This piece bridges a delivery robot's upper load room and carries the head, about 3 kg, plus guests' hands on the screen.

Datum: centre line, drive axle, tops of the cabinet posts; (x, y) in mm, mirrored left and right.
- Posts, M5 in their ends: (209.5, 50), (178, -170).
- Head units stand on a level face at z = 125. M4 brackets: (155, -7.1), (155, 115), (62, -100.5), (181, -17.8). Speakers, M3: (89, -126), (125, -126). Computer, M3: (55, -70), (55, -10).
- Side shell tab, M4 from above: (180, 86).
- Camera pod: 3.5 mm screws at x = 54, z = 145, against a face at y = 197.
- Pod camera: back at (0, 196), z = 151, looking ahead and 45° down; M3, 26 apart, lead between.
- Load room below: 198 to each side, back to y = -153, up to z = 121.
- Leads to the head rise behind the room: they pass the height of the posts' tops near y = -200 and lean in to y = -175 by z = 85. The lead of the room's lamp enters its back at x = 30, z = 92.
- 3,000 a year.

The plate must stand 125 mm above the posts yet leave the load room free, so it needs legs outside the room. I fold them from the same sheet as the floor: a wide wall behind, and one leg on each side. One folded piece saves joints and keeps the head square to the posts.

Aluminium 5052, 2 mm thick, takes these bends and keeps weight down at the top of the robot. Against a push on the screen toward the rear, the two legs give most of the stiffness, as they stand edge-on to it: 2 x 24³ / 12 = 2300 mm⁴ each where they are narrowest, against 372 x 2³ / 12 = 250 mm⁴ for the rear wall at its widest. The rear wall does the same against a push from the side. An opening 170 mm wide in it lets the lamp's lead through to the room; the head's leads pass behind the wall and over its top.

In front, two 18 mm tabs turn up to meet the pod's screws, and a tongue between them slopes up and forward to aim the camera 45° down. It has a 10 mm hole for the lead.

Most holes are laser cut in the flat. Those in the feet lie close to a bend, which would pull them out of shape, so they are drilled after folding. The shell tab's hole is 5.4 mm, for a clinched M4 nut.

The part in CadQuery (millimetres):

```python
"""Top plate. The head's floor. It stands on the posts by a rear wall and two legs; in front two tabs carry the pod, and a slanted tongue its camera. Heights count from the ground here: the posts' tops, z = 0 in the brief, lie at 800."""

import math
import cadquery as cq

SIDES = (1, -1)  # right, left
UP = cq.Vector(0, 0, 1)
WALL = 3
HEAD = ((-161, 1015, 215, 906, 210, 29, 4.2, 3.4), (-146, 1060, 190, 959, 202, 22, 4.2, 3.5), (-119, 1071, 182, 968, 197, 31, 4.2, 3.7),
        (-72, 1080, 175, 974, 187, 51, 4.3, 4.1), (-37, 1075.5, 169, 979.5, 175, 66, 4.4, 4.4))
HEAD_TILT = 16
HEAD_PLANE = cq.Plane.XY(origin=(0, HEAD[1][0], HEAD[1][1])).rotated((-HEAD_TILT, 0, 0))  # top of the head band
HEAD_SCREWS = [(s * x, y) for s in SIDES for x, y in ((62, 22), (181, 108))]  # in the band's plane
CAP_SCREWS, CAP_SEAT = [(s * 155, y) for s in SIDES for y in (172, 244)], 2  # under the glass
POD_Z = 945
SPEAKER_X = 107
SHEET = 2
POST = 20
FRONT_POST, REAR_POST, POST_TOP = (209.5, 50), (178, -170), 800
CHEEK_TAB = (180, 86)
STEREO = (52, 18, 20)
STEREO_HOLES = 26
SCREEN_COMPUTER, SPEAKER_Y, SPEAKER_HOLES = ((0, -40), 110, 60), -126, 36
HEAD_STRAP = 4  # thickness of the brackets under neck and head cap
TOP_Z = 923


def tan(degrees):
    return math.tan(math.radians(degrees))


def outline(corners):
    """A sketch through corners (u, v) or (u, v, radius)."""
    points = [corner[:2] for corner in corners]
    sketch = cq.Sketch().polygon([*points, points[0]])
    for u, v, *radius in corners:
        if radius:
            sketch = sketch.vertices(cq.selectors.NearestToPointSelector((u, v, 0))).fillet(radius[0]).reset()
    return sketch


def both_sides(corners):
    """The corners of a right half, followed by their mirror images."""
    return [*corners, *[(-u, *rest) for u, *rest in reversed(corners)]]


POD_TAB_Y = 197
POD_SCREW_X = 54
POD_CAMERA_TILT = 45
POD_CAMERA = cq.Plane(origin=(0, 196, POD_Z + 6), xDir=(-1, 0, 0), normal=(0, 1, -tan(POD_CAMERA_TILT)))  # it sees the floor from 0.2 to 3.2 m ahead of the bumper


def folded(path, thickness):
    """The section of a sheet whose middle follows a path; every bend has an inner radius of one thickness."""
    points = [cq.Vector(*p) for p in path]
    ways = [(b - a).normalized() for a, b in zip(points, points[1:])]
    faces = {side: [] for side in SIDES}
    for k, point in enumerate(points):
        before, after = ways[max(k - 1, 0)], ways[min(k, len(ways) - 1)]
        mitre, turn = UP.cross(before + after) * (1 / (1 + before.dot(after))), before.cross(after).z
        for side in SIDES:
            corner = point + mitre * (side * thickness / 2)
            faces[side].append((corner.x, corner.y, *([thickness * (1 if side * turn > 0 else 2)] if abs(turn) > 1e-6 else [])))
    return outline(faces[1] + faces[-1][::-1])


def grid(at, dx, dy):
    """Two or four places about a middle."""
    return sorted({(at[0] + i * dx / 2, at[1] + k * dy / 2) for i in SIDES for k in SIDES})


HEAD_BRACKET_TOP = [HEAD_PLANE.toWorldCoords((0, y, CAP_SEAT - HEAD_STRAP / 2)).y for y in (CAP_SCREWS[0][1] - 14, CAP_SCREWS[1][1] + 14)]
HEAD_FEET = both_sides([(CAP_SCREWS[0][0], HEAD_BRACKET_TOP[0] - 13), (CAP_SCREWS[0][0], HEAD_BRACKET_TOP[1] + 13)])
NECK_FEET = [(x, HEAD_PLANE.toWorldCoords((x, y, -2 * WALL)).y + 26) for x, y in HEAD_SCREWS]
TOP_UNIT_SCREWS = [at for s in SIDES for at in grid((s * SPEAKER_X, SPEAKER_Y), SPEAKER_HOLES, 0)] + grid(*SCREEN_COMPUTER)
POD_SCREWS, POD_CAMERA_SCREWS = grid((0, POD_Z), 2 * POD_SCREW_X, 0), grid((0, 0), STEREO_HOLES, 0)

t, top, foot = SHEET, TOP_Z + SHEET / 2, POST_TOP + SHEET / 2
back, leg = REAR_POST[1] + POST / 2 + t, FRONT_POST[0] - POST / 2 + t / 2
tip = POD_CAMERA.toWorldCoords((0, 9, -t / 2))

# rear wall with its window
rear = (
    cq.Workplane("YZ", origin=(-190, 0, 0))
    .placeSketch(folded([(back - 22, foot), (back, foot), (back, top), (back + 20, top)], t))
    .extrude(380)
    .intersect(
        cq.Workplane("XZ")
        .polyline(both_sides([(186, POST_TOP - 1), (186, 828), (120, 905), (120, TOP_Z + 9)]))
        .close()
        .extrude(200)
    )
    .cut(cq.Workplane("XZ").placeSketch(outline(both_sides([(85, 835, 10), (85, 903, 10)]))).extrude(200))
)

# legs, rear wall and plate
part = (
    cq.Workplane("XZ")
    .placeSketch(folded(both_sides([(leg + 17, foot), (leg, foot), (leg, top)]), t))
    .extrude(-100)
    .intersect(
        cq.Workplane("YZ", origin=(-300, 0, 0))
        .polyline([(38, POST_TOP - 1), (72, POST_TOP - 1), (72, TOP_Z + 9), (48, TOP_Z + 9), (48, 880), (38, 850)])
        .close()
        .extrude(600)
    )
    .union(rear)
    .union(
        cq.Workplane("XY", origin=(0, 0, TOP_Z))
        .placeSketch(outline(both_sides([(120, back + 6), (150, back + 12, 10), (188, -100, 20), (188, 120, 20), (150, 163, 20)])))
        .extrude(t)
    )
)

# pod tabs and camera tongue
for x, z in POD_SCREWS:
    part = part.union(
        cq.Workplane("YZ", origin=(x - 9, 0, 0))
        .placeSketch(folded([(150, top), (POD_TAB_Y - t / 2, top), (POD_TAB_Y - t / 2, z + 8)], t))
        .extrude(18)
    )
part = part.union(
    cq.Workplane("YZ", origin=(-STEREO[0] / 2, 0, 0))
    .placeSketch(folded([(150, top), (tip.y - (tip.z - top) * tan(POD_CAMERA_TILT), top), (tip.y, tip.z)], t))
    .extrude(STEREO[0])
)

# A tapped hole is drawn at its thread's size.
for d, places in ((4.5, HEAD_FEET + NECK_FEET), (3.4, TOP_UNIT_SCREWS), (5.4, both_sides([CHEEK_TAB]))):
    part = part.cut(cq.Workplane("XY", origin=(0, 0, TOP_Z)).pushPoints(places).circle(d / 2).extrude(t))
part = part.cut(cq.Workplane("XY", origin=(0, 0, POST_TOP)).pushPoints(both_sides([FRONT_POST, REAR_POST])).circle(5.5 / 2).extrude(t))
part = part.cut(cq.Workplane("XZ", origin=(0, POD_TAB_Y, 0)).pushPoints(POD_SCREWS).circle(3.8 / 2).extrude(t))
for d, places in ((3.4, POD_CAMERA_SCREWS), (10, [(0, 0)])):
    part = part.cut(cq.Workplane(POD_CAMERA).pushPoints(places).circle(d / 2).extrude(-t))

result = part
```
